Close the inner end of a wheel axle's opening in the side case of a tank crawler, against 0.2 MPa of brackish water outside. Positions are from the axle's centre; depths are from the case's flat inner face.

- The opening is 46 in diameter. The axle's end washer, 33.5 across, turns in it and stands 3 out of the face.
- A drain hole of 8, centred 37.5 below the axle, opens in the same face and must lie inside the seal.
- Four M6 threads at ±43, ±43, 11.5 deep.
- Two unused blind dowel holes of 5, 58.8 from the centre, must stay outside the seal.
- Room: 11 from the face, 20 at the four threads, 60 below the axle and 57 above it, where a sensor hangs from the deck. The sensor's screw head leaves only 54.8 above the axle, from 50 to the side outward.
- 24 a year.

The water presses this cap onto the case, so it needs stiffness and a good seal rather than strong screws. A 112 square of 10 mm 6061 plate is laser-cut and then milled on one face only; it leaves 1 of the 11 mm of room. Its top edge, 56 above the axle, passes 1 under the sensor, and its corners, rounded to 13, are down to 54 where the screw head begins.

A recess of 44 diameter and 5 deep clears the turning washer by 2 at its end and about 5 all round. The remaining 5 mm floor, over the 46 opening, sees 1.24 × 0.2 × (23/5)² = 5.2 MPa.

The O-ring groove runs from 99.2 to 105.8 diameter and is 1.9 deep for a 2.5 cord. That takes in the drain, whose far edge is 41.5 from the centre, and passes inside the dowel holes, which begin at 56.3. The four 6.6 screw holes also lie outside it, so the screws need no seals.

The model, in CadQuery:

```python
"""Axle cap."""

import cadquery as cq

CLEAR = {3: 3.4, 4: 4.5, 5: 5.5, 6: 6.6, 8: 9, 12: 13}
CORD = 2.5
FACE_GROOVE_W, FACE_GLAND = 3.3, 1.9
FLANGE_W = 112
FLANGE_R = 13
FLANGE_T = 10
FLANGE_SCREW = 43
POT_RING = 100
AXLE_CAP_ROOM_D, AXLE_CAP_ROOM = 44, 5


def corners_of(x, y):
    return [(i * x, j * y) for i in (-1, 1) for j in (-1, 1)]


FLANGE_SCREWS = corners_of(FLANGE_SCREW, FLANGE_SCREW)


def face_groove(ring):
    """The groove for a face-sealing O-ring of that bore."""
    return (
        cq.Workplane("XY")
        .circle((ring + CORD + FACE_GROOVE_W) / 2)
        .circle((ring + CORD - FACE_GROOVE_W) / 2)
        .extrude(-FACE_GLAND)
    )


def plate(length, width, radius, thickness):
    return cq.Workplane("XY").rect(length, width).extrude(-thickness).edges("|Z").fillet(radius)


result = (
    plate(FLANGE_W, FLANGE_W, FLANGE_R, FLANGE_T)
    .faces(">Z")
    .workplane(origin=(0, 0, 0))
    .hole(AXLE_CAP_ROOM_D, AXLE_CAP_ROOM)
    .cut(face_groove(POT_RING))
    .faces(">Z")
    .workplane(origin=(0, 0, 0))
    .pushPoints(FLANGE_SCREWS)
    .hole(CLEAR[6])
)
```
